This toothed ring drives the rotor that winds tape round a harness at up to 500 rpm. The harness enters sideways, so a 32 mm slot runs through the whole rotor toward −X.

Two acetal pinions of module 1.25 and 20° drive it: 20 teeth at 57.5 mm from the axis and 36 teeth at 67.5 mm, 52° apart. One must always be in mesh.

Heights count from the steel track ring on which yours lies. The pinions' teeth stand at 1.6 to 8.1 mm, and the carrier sits on your front at 9 mm. Guide wheels reach up to 1.2 mm and inward to a radius of 42.5 mm. A fixed cap, 71 mm across, stands in the bore. From carrier to track pass four M3 screws on a radius of 39.2 mm, at ±84° and ±96°, and two 3 mm dowels at ±130°.

The stalled motor puts 1.35 N m on the ring. Lint is constant and grease monthly. Make 200 a year.

Both centre distances give 72 teeth. The slot removes eight of them and leaves 45° between the end teeth. That is less than the pinions' 52°, so one always drives.

The tooth load is 1.35/0.045 = 30 N, which aluminium bears easily, and a light ring starts and stops quickly. 7075-T6 is chosen for its strength, because only 1.1 mm of metal remains outside the screw holes at the back. Hard anodising protects the teeth from lint.

The ring is turned from tube and hobbed while still closed, then slotted, so the hob never meets a gap. The two end teeth are cut about 0.45 mm short at their tips, which helps them find their way back into mesh.

The back 2 mm is turned down to 84 mm across. This clears the guide wheels by 0.5 mm at the side and 0.8 mm above. The 72 mm bore clears the cap by 0.5 mm. The dowel holes are 3.02 mm, so the ring slides on. They are plugged during anodising, because a hard layer of 0.03 mm would narrow them to 2.99 mm, too tight for the dowels.

The model, in build123d:

```python
"""Gear ring."""

import math
from build123d import *

def polar(r, angle, about=(0, 0)):
    return about[0] + r * math.cos(math.radians(angle)), about[1] + r * math.sin(math.radians(angle))


CLEAR = {2.5: 2.9, 3: 3.4, 4: 4.5, 5: 5.5, 6: 6.6}
SLIP = 0.02  # play of a locating fit
GROOVE_R = 47
DOWEL_D = 3
MODULE, PRESSURE_ANGLE, BACKLASH = 1.25, 20, 0.08
RING_TEETH = 72


def pitch_r(teeth):
    return MODULE * teeth / 2


RING_PHASE = 180 / RING_TEETH
RING_R, SLOT_W = pitch_r(RING_TEETH) + MODULE, 32
GEAR_T = 9
END_TOOTH_X = -42.3
RING_BORE_R = 36
GEAR_HUB_R = 42
GEAR_HUB_H = 2
RING_SCREW_R = 39.2
RING_SCREWS = [polar(RING_SCREW_R, a) for a in (84, 96, -84, -96)]
RING_DOWELS = [polar(RING_SCREW_R, a) for a in (-130, 130)]  # they tie the slender rings' ends to the stiff carrier
UP = (Align.CENTER, Align.CENTER, Align.MIN)
DOWN = (Align.CENTER, Align.CENTER, Align.MAX)


def level(points, z):
    return [Pos(*p, z) for p in points]


def gear_outline(teeth, phase=0):
    """Involute spur teeth, one of them centred on phase."""
    pitch, pressure = pitch_r(teeth), math.radians(PRESSURE_ANGLE)
    base, root, tip = pitch * math.cos(pressure), pitch - 1.25 * MODULE, pitch + MODULE
    low = max(base, root)

    def half(r):
        roll = math.acos(min(base / r, 1))
        return math.degrees((math.pi * MODULE / 2 - BACKLASH) / (2 * pitch) + math.tan(pressure) - pressure - math.tan(roll) + roll)

    radii = [low + (tip - low) * f for f in (0, 0.12, 0.35, 0.65, 1)]
    with BuildLine() as tooth:
        for side in (-1, 1):
            Spline(*[polar(r, side * half(r)) for r in radii])
            if root < low:
                Line(polar(root, side * half(low)), polar(low, side * half(low)))
        CenterArc((0, 0), tip, -half(tip), 2 * half(tip))
        CenterArc((0, 0), root, half(low), 360 / teeth - 2 * half(low))
    with BuildSketch() as sketch:
        add(Face(Wire([edge.rotate(Axis.Z, phase + 360 * k / teeth) for k in range(teeth) for edge in tooth.edges()])))
    return sketch.sketch


def drill(places, d, depth):
    """Holes that run from each place down its -Z."""
    with Locations(*places):
        Cylinder(d / 2, depth, align=DOWN, mode=Mode.SUBTRACT)


def make_sleeve(bore, outside, height):
    with BuildPart() as sleeve:
        Cylinder(outside / 2, height, align=UP)
        Hole(bore / 2)
    return sleeve.part


def gear_ring_blank():
    with BuildSketch() as blank:
        Circle(RING_R)
        Circle(RING_BORE_R, mode=Mode.SUBTRACT)
        Rectangle(RING_R, SLOT_W, align=(Align.MAX, Align.CENTER), mode=Mode.SUBTRACT)
        split(bisect_by=Plane.YZ.offset(END_TOOTH_X))  # the end teeth are topped, so that they find their way back into mesh
    return blank.sketch


with BuildPart() as ring:
    with BuildSketch():
        add(gear_outline(RING_TEETH, RING_PHASE))
        add(gear_ring_blank(), mode=Mode.INTERSECT)
    extrude(amount=GEAR_T)
    add(make_sleeve(2 * GEAR_HUB_R, 2 * GROOVE_R, GEAR_HUB_H), mode=Mode.SUBTRACT)  # room for the guide wheels
    drill(level(RING_SCREWS, GEAR_T), CLEAR[3], GEAR_T)
    drill(level(RING_DOWELS, GEAR_T), DOWEL_D + SLIP, GEAR_T)

result = ring.part
```
